A polyethylene suction tank with 6 mm walls needs an inner prop on each side of its centre line, 4,000 props a year. Datum: centre line and tank floor at the prop.

- At 34 kPa, floor and roof squeeze each prop with up to 1.9 kN, and the side wall pushes inward.
- The roof is 279 mm above the floor, flat out to x 110 mm and higher beyond.
- The side wall stands at x 277 mm near the floor and 275 mm at 229 mm height.
- Keep the middle free, up to x 55 mm.
- The only way in is a round 166 mm hole in the roof, on the centre line, 100 mm behind the prop.
- Do not dent the wall at the prop's ends, and let dirty water pass along the floor.
- It must join permanently to the tank.

Only the same plastic welds to the tank, so the prop is HDPE, routed from 10 mm sheet. Being flat, one shape serves both sides when turned over.

The entry hole sets the shape. The main blade is 162 mm wide and passes the 166 mm hole; a low toe adds 55 mm along the floor.

Evenly loaded, with welded ends and a modulus of 800 MPa, the blade buckles at 4π² × 800 × 13,500 / 279² = 5.5 kN, against 1.9 kN. At 6 mm thick it would buckle at 1.2 kN. The roof bears only on the inner part of the top edge, so the real load is uneven and must be tested.

The toe tapers from 22 to 3 mm and a beak at the roof from 12 to 3 mm, so support fades out instead of ending at a hard edge. The lower outer corner is cut off, 80 × 58 mm, to let water past.

The beak as drawn is too weak. The roof bears on it alone, from x 90 to 110 mm, as the blade starts at x 115 mm. Under the full 1.9 kN, spread evenly, the beak is bent at x 105 mm, where it is 8.8 mm deep, with 1,425 × 7.5 × 6 / (10 × 8.8²) = 83 MPa; HDPE yields at about 25 MPa. Before the prop is made, the beak must be 50 mm deep at the blade instead of 12 mm: that brings the stress down to 7 MPa, and the prop still passes the hole.

The part in CadQuery (millimetres):

```python
"""Front baffle. X runs outward from 60 mm beside the tank's centre line, Y upward from the tank's floor."""

import math
import cadquery as cq

VACUUM_WALL = 6
RAKE = 5
HIGH_SEAM_Z = 534
HALF_W = 283
WELL_Z = 855
BAFFLE_Y, BAFFLE_X, BAFFLE_T = {"Front": 335, "Rear": 535}, 60, 10
BAFFLE_TOE, BAFFLE_BEAK, BAFFLE_HEEL, BAFFLE_TIP = (55, 22), (25, 12), (80, 58), 3  # length and height of the two tapers and of the cut corner


def tan(degrees):
    return math.tan(math.radians(degrees))


def baffle_foot(y):
    return HIGH_SEAM_Z + VACUUM_WALL * math.cos(math.radians(RAKE)) + (y + BAFFLE_T / 2) * tan(RAKE)


def baffle_height(y):
    return WELL_Z - VACUUM_WALL - baffle_foot(y)


y = BAFFLE_Y["Front"]

height, width = baffle_height(y), HALF_W - VACUUM_WALL - BAFFLE_X
waist, beak = BAFFLE_TOE[0], BAFFLE_TOE[0] - BAFFLE_BEAK[0]
corners = [(0, 0), (width - BAFFLE_HEEL[0], 0), (width - 0.2, BAFFLE_HEEL[1]), (width - 1.8, height - 50), (waist + 28, height), (beak, height),
           (beak, height - BAFFLE_TIP), (waist, height - BAFFLE_BEAK[1]), BAFFLE_TOE, (0, BAFFLE_TIP)]

result = (
    cq.Workplane("XY")
    .polyline(corners)
    .close()
    .extrude(BAFFLE_T)
    # the two corners of the waist
    .edges("|Z")
    .edges(cq.selectors.BoxSelector((waist - 1, 0, 0), (waist + 1, height, BAFFLE_T)))
    .fillet(20)
)
```
